Each end of an overhead hoist rail has to be closed, and the closing piece also anchors an air line that runs beside the rail. The rail's end is 100 mm wide and 220 mm high. Measured from the middle of its bottom edge, it has M5 threads at 43.5 mm to either side, at heights of 103 and 213.5 mm. The air line's M12 × 1 coupling sits 92 mm to one side at a height of 92 mm; the M6 stud of its guide wire sits 25 mm above that and pulls along the rail with up to 200 N. The hall is dry, and 600 are needed a year.

One flat piece can do both jobs: a cover the size of the rail's end, with an ear on one side for the air line. Nothing needs a bend, so I laser cut it from 4 mm 5052 sheet with all its holes.

The wire decides the thickness. It pulls 42 mm outside the rail's edge, so 200 N gives 8.4 N m. The ear is 71 mm high where it leaves the rail, and at 4 mm thick that means about 44 MPa, well below the sheet's yield.

The ear's outer corners are rounded to 12 mm because they stand out where people work; the others have 3 mm. The four screw holes are 5.5 mm, the coupling's 12.4 mm and the stud's 6.6 mm. The plate is flat and has no handed features, so the same piece fits both ends when turned over.

CAD program (OpenSCAD, mm):

```openscad
// Rail cap.

$fn = 96;

CLEAR_5 = 5.5;
CLEAR_6 = 6.6;
RAIL_W = 100;
RAIL_H = 220;
RAIL_CHAMBER = 98;
RAIL_CAP_T = 4;
RAIL_CAP_SCREWS = [for (x = [-43.5, 43.5], y = [RAIL_CHAMBER + 5, 213.5]) [x, y]];
HOSE_AT = [92, 92];
WIRE_AT = [92, 117];
PANEL_HOLE = 12.4;

RAIL_SIDE = RAIL_W / 2;
CAP_EAR = [
    [RAIL_SIDE, HOSE_AT[1] - 16],
    [HOSE_AT[0] + 14, HOSE_AT[1] - 14, 12],
    [WIRE_AT[0] + 14, WIRE_AT[1] + 12, 12],
    [RAIL_SIDE, WIRE_AT[1] + 30]
];

function xy(p) = [p[0], p[1]];
function unit(v) = v / norm(v);

// Points along the arc of radius r that rounds a corner.
function rounded_corner(before, corner, after, r, steps = 24) =
    let (
        a = unit(before - corner),
        b = unit(after - corner),
        half = acos(a * b) / 2,
        centre = corner + unit(a + b) * r / sin(half),
        start = corner + a * r / tan(half) - centre,
        from = atan2(start[1], start[0]),
        sweep = sign(cross(-a, b)) * (180 - 2 * half)
    )
    [for (i = [0 : steps])
        let (t = from + sweep * i / steps)
        centre + r * [cos(t), sin(t)]];

// A face through corners [x, y] or [x, y, radius].
module outline(points, radius) {
    n = len(points);
    polygon([
        for (i = [0 : n - 1])
            let (p = points[i])
            each rounded_corner(
                xy(points[(i + n - 1) % n]), xy(p), xy(points[(i + 1) % n]),
                len(p) > 2 ? p[2] : radius)
    ]);
}

module disc(d, at) {
    translate(at) circle(d = d);
}

module rail_cap_face() {
    difference() {
        outline(concat(
            [[RAIL_SIDE, 0]],
            CAP_EAR,
            [[RAIL_SIDE, RAIL_H], [-RAIL_SIDE, RAIL_H], [-RAIL_SIDE, 0]]
        ), 3);
        for (p = RAIL_CAP_SCREWS) disc(CLEAR_5, p);
        disc(PANEL_HOLE, HOSE_AT);
        disc(CLEAR_6, WIRE_AT);
    }
}

linear_extrude(height = RAIL_CAP_T) rail_cap_face();
```
